- Level shelf for the electronics in a drone's rear bay. Positions are mm off centre and behind the nose.
- Two side frames, 110 mm apart, have slots 20.2 × 3.2 mm at 485 and 560.
- An autopilot, 44 × 84 mm, hangs below, centred at 482, on four M3 dampers at ±31, 453 and 511. Its sockets face up and need open access.
- Two radios, 26 × 50 mm, lie on top at ±40, 482.
- A power board, 76 × 62 mm, stands on M3 studs at ±33, 552 and 604.
- A motor controller, 30 × 52 mm and 70 g, lies on top at 640, where the body narrows toward the motor.
- Two payload supports at ±40, 519 press down with up to 35 N each. Each is held by an M4 nut with a 5.5 mm barrel.
- Flight load 3.5 g.
- 300 wanted yearly.

Many light units need fixed places on one level, so this is a flat plate, laser-cut from 3 mm birch plywood. Four tabs, 20 mm long, lock it into the side frames before gluing.

The front is notched 48 mm wide, back to station 526. That leaves 2 mm beside the autopilot and opens its sockets from above. The arms beside the notch carry the radios, the damper screws and the payload nuts, close to the frames, where the supports' 35 N bend the plate least.

Behind the power board the plate narrows to a tongue 32 mm wide, to suit the body's taper. The controller's 2.4 N at 3.5 g acts about 28 mm from the tongue's root: 67 N·mm on 48 mm³, or 1.4 N/mm². M3 holes are 3.4 mm, and the nuts' barrels get 5.5 mm. A 42 × 52 mm window lies under the power board.

The model, in FreeCAD:

```python
"""Deck. It carries radios, power board and, on its tongue, the motor controller. The autopilot hangs under its notch."""

import FreeCAD as App
import Part
from FreeCAD import Vector

PLY = 3
FRAME_X = 55
FLOOR_Z = -48
DECK_Z, DECK_FROM, DECK_TO, DECK_TABS = -16, 440, 668, (485, 560)
TAB = 20
TEE_NUT_4 = (4, 5.5, 13)
THUMB_SCREWS = [(0, 312, FLOOR_Z, 65), (-40, 519, DECK_Z, 35), (40, 519, DECK_Z, 35)]  # off centre, station, height of the nut, length
PILOT_AT = 482
PILOT_W = 44
PILOT_L = 84
PILOT_DAMPERS = [(a * 31, PILOT_AT + b * 29) for a in (-1, 1) for b in (-1, 1)]
BOARD_AT = 578
BOARD_W = 76
BOARD_HOLES = [(a * 33, b * 26) for a in (-1, 1) for b in (-1, 1)]
ESC_W = 30
SIDES = (-1, 1)

notch = [(PILOT_W / 2 + 2, PILOT_AT + PILOT_L / 2 + 2), (PILOT_W / 2 + 2, DECK_FROM)]
half = [*notch, (FRAME_X, DECK_FROM), (FRAME_X, DECK_TABS[1] + 16), (BOARD_W / 2 + 2, BOARD_AT + 33), (ESC_W / 2 + 1, BOARD_AT + 34), (ESC_W / 2 + 1, DECK_TO)]
outline = [Vector(x, y, 0) for x, y in half] + [Vector(-x, y, 0) for x, y in half[::-1]]
deck = Part.Face(Part.makePolygon(outline + outline[:1])).extrude(Vector(0, 0, PLY))

tabs = [Part.makeBox(2 * PLY, TAB, PLY, Vector(side * FRAME_X - PLY, y - TAB / 2, 0)) for side in SIDES for y in DECK_TABS]
deck = deck.multiFuse(tabs).removeSplitter()

holes = [Part.makeCylinder(1.7, PLY, Vector(x, y, 0)) for x, y in [*PILOT_DAMPERS, *[(x, BOARD_AT + y) for x, y in BOARD_HOLES]]]
holes += [Part.makeCylinder(TEE_NUT_4[1] / 2, PLY, Vector(x, y, 0)) for x, y, *_ in THUMB_SCREWS[1:]]
window = Part.makeBox(42, 52, PLY, Vector(-42 / 2, BOARD_AT - 4 - 52 / 2, 0))
window = window.makeFillet(10, [e for e in window.Edges if e.BoundBox.ZLength > PLY / 2])
deck = deck.cut([*holes, window])

result = deck
Part.show(result)
```
